Damp fertiliser bridges over the outlets of a spreader's hopper. We need something on the spinner shaft that sweeps just above the floor and breaks the bridges.

The shaft is 8 mm in diameter and turns at 420 rpm. A 2.7 mm hole crosses it 7.5 mm above the floor, and the shaft ends 6.5 mm higher. A bush around it stands 5 mm above the floor. The outlets lie between 26 and 58 mm from the shaft's centre; keep within 62 mm.

A lump can stop the sweep dead, with the drive still giving 1.8 Nm. It must spring back from that. It is fitted last, from above, by hand and without tools, and must not work loose. It stays buried in salt or fertiliser. We need 20,000 a year.

One piece of wire can be both sweeper and fastener. A straight leg goes through the shaft's hole and ends 58 mm from the centre, over the outlets' outer edge. The other end turns back beside the shaft, and a hump in it snaps round the shaft's outside, as on a spring cotter. The dips on both sides of the hump stop the wire from sliding either way.

If a lump stops the tip, the force is 1.8 Nm / 58 mm = 31 N. At the shaft's surface, 54 mm inward, 2.5 mm wire sees 1,090 MPa. Hard-drawn 301 stainless spring wire stands that elastically; 2 mm wire would see over 2,100 MPa and stay bent. The 2.5 mm also passes the hole with 0.2 mm to spare.

The wire runs 1.2 mm above the bush. It is formed on a wire bender, all bends at 4 mm radius.

The model, in CadQuery:

```python
"""Agitator. The origin is the middle of the shaft's cross hole, 7.5 mm above the floor; Z runs up the shaft."""

import cadquery as cq

AGITATOR_D = 2.5
AGITATOR_R = 4
AGITATOR_PATH = [(58, 0, 0), (-29, 0, 0), (-29, 11, 0), (-19, 11, 0), (-7.5, 2.2, 0), (0, 6, 0), (7.5, 2.2, 0), (16, 8, 0)]

path = cq.Wire.makePolygon([cq.Vector(*p) for p in AGITATOR_PATH]).fillet(AGITATOR_R)

result = (
    cq.Workplane("YZ", origin=AGITATOR_PATH[0])
    .circle(AGITATOR_D / 2)
    .sweep(cq.Workplane(obj=path))
)
```
